The last link of each finger and thumb on a humanoid robot touches people and holds light things such as a drink can; ten are needed a year. It hinges on a 6 mm wide tongue with a rounded end of 3.6 mm radius, by a 3 mm pin that is held in the tip, and a 1.5 mm coupling bar on one flank bends it through a 2 mm pin 7.4 mm to the palm side of the hinge and 1.3 mm beyond it, on the left or the right flank depending on the finger. It presses with up to 10 N at its end and should reach about 25 mm past the hinge.

A tip that shakes hands should be smooth and rounded, and the forces are small, so I print it in resin. It runs 24 mm past the hinge, swells from 12 mm wide to 12.4, and then tapers to a blunt end about 2 mm across.

The hinge end is a fork with a 6.5 mm slot for the tongue. The solid part starts 4.4 mm from the axis, which leaves 0.8 mm round the tongue's end. The pin holes are 3.06 and 2.06 mm, a close gap for gluing.

The bar's pin sits in a lug on the palm side. The bar pulls at a slant that changes as the finger bends, so I count on a lever of only 6 mm: ten newtons at the end need 10 × 24 / 6 = 40 N in the bar. The pin stands about 2.3 mm deep in the cheek, and the middle of the bar lies 0.85 mm outside it, so the pull also tilts the pin. The resin bears most at the hole's mouth: 40 × (6 × 0.85 + 4 × 2.3) / (2 × 2.3²) = 54 MPa. A rigid resin with a strength of 65 MPa holds that with little to spare; a soft, tough one of 30 to 40 MPa doesn't, so the tip must be printed in the rigid kind and fully cured. The lug and its hole are on both cheeks, so one shape serves every digit of either hand.

The model, in build123d:

```python
"""Finger tip."""

import math
from build123d import *

GLUE_GAP = 0.06
X, Y, Z = Vector(1, 0, 0), Vector(0, 1, 0), Vector(0, 0, 1)


def at(x, y, z, out=Z, across=None):
    """A place whose z axis points along out."""
    out = Vector(out)
    return Plane((x, y, z), x_dir=across or (Y if abs(out.X) > 0.9 else X), z_dir=out).location


def turned(point, degrees):
    a = math.radians(degrees)
    return point[0] * math.cos(a) - point[1] * math.sin(a), point[0] * math.sin(a) + point[1] * math.cos(a)


def rounded(points, radii):
    """A closed wire through the points, with a radius at each."""
    ends, arcs = [], []
    for k, (here, radius) in enumerate(zip(points, radii)):
        back, on = (points[k - 1] - here).normalized(), (points[(k + 1) % len(points)] - here).normalized()
        half = math.radians(back.get_angle(on)) / 2
        ends.append((here + back * radius / math.tan(half), here + on * radius / math.tan(half)))
        arcs.append(radius and Edge.make_three_point_arc(ends[k][0], here + (back + on).normalized() * radius * (1 / math.sin(half) - 1), ends[k][1]))
    edges = []
    for k, arc in enumerate(arcs):
        start, end = ends[k][1], ends[(k + 1) % len(ends)][0]
        edges += ([arc] if arc else []) + ([Edge.make_line(start, end)] if (end - start).length > 1e-6 else [])
    return Wire(edges)


def outline(corners):
    """A closed wire through corners (x, y) or (x, y, radius)."""
    return rounded([Vector(c[0], c[1]) for c in corners], [c[2] if len(c) > 2 else 0 for c in corners])


def prism(corners, start, end, plane=Plane.XY):
    """The outline on that plane, extruded from start to end along the plane's normal."""
    return extrude(plane.offset(start) * Face(outline(corners)), end - start, dir=plane.z_dir, mode=Mode.PRIVATE)


def brick(x0, x1, y0, y1, z0, z1):
    return Solid.make_box(abs(x1 - x0), abs(y1 - y0), abs(z1 - z0), Plane((min(x0, x1), min(y0, y1), min(z0, z1))))


def rod(d, z0, z1):
    return Solid.make_cylinder(d / 2, abs(z1 - z0), Plane((0, 0, min(z0, z1))))


def cut(shape, places=(Pos(),)):
    """Takes the shape from the part that is being built, at each place."""
    with Locations(*places):
        add(shape, mode=Mode.SUBTRACT)


FAR = 400


def box_window(y0, y1, z0, z1, radius):
    return [(y0, z0, radius), (y1, z0, radius), (y1, z1, radius), (y0, z1, radius)]


def lengthwise(half):
    """The corners of an outline that is symmetric about y = 0, from those of its +y half."""
    return [*half, *((c[0], -c[1], *c[2:]) for c in reversed(half))]


TIP_LONG = 24
DIGIT_WIDE = 12
DIGIT_HALF = 4.5
SLOT = 6.5
HUB = 3.6
KNUCKLE_WIDE = 16
DIGIT_PIN = 3
BAR_TO = turned((0, 7.5), 100)
BAR_EYE = 2.5
BAR_PIN = (2, 4)


def across(corners, wide):
    """A digit's side view, extruded both ways."""
    return prism(corners, -wide / 2, wide / 2, Plane.XZ)


def pin_hole(d, x=0, z=0):
    return at(x, 0, z, Y) * rod(d, -KNUCKLE_WIDE / 2, KNUCKLE_WIDE / 2)


def bar_lug(pin):
    """The side view of the lug that carries a bar's pin."""
    reach, angle = math.hypot(*pin) + BAR_EYE, math.degrees(math.atan2(pin[1], pin[0]))
    return [(*turned(c[:2], angle), *c[2:]) for c in lengthwise([(0, DIGIT_HALF - 0.1), (reach, BAR_EYE - 0.3, BAR_EYE - 0.4)])]


rows = [(-HUB - 0.8, DIGIT_HALF, DIGIT_WIDE / 2, 1), (-9, 5, 6.2, 3.6), (-16, 4, 4.8, 3.4), (-21, 2.5, 2.8, 2.2), (-TIP_LONG, 1, 1.1, 0.9)]
with BuildPart() as tip:
    add([across([(-DIGIT_HALF, DIGIT_HALF, DIGIT_HALF), (DIGIT_HALF, DIGIT_HALF, DIGIT_HALF), (DIGIT_HALF, rows[0][0]), (-DIGIT_HALF, rows[0][0])], DIGIT_WIDE), across(bar_lug(BAR_TO), DIGIT_WIDE)])
    cut(brick(-FAR, FAR, -SLOT / 2, SLOT / 2, -FAR, FAR))
    add(Solid.make_loft([Pos(0, 0, z) * outline(box_window(-deep, deep, -wide, wide, r)) for z, deep, wide, r in rows]))
    cut([pin_hole(DIGIT_PIN + GLUE_GAP), pin_hole(BAR_PIN[0] + GLUE_GAP, *BAR_TO)])

result = tip.part
```
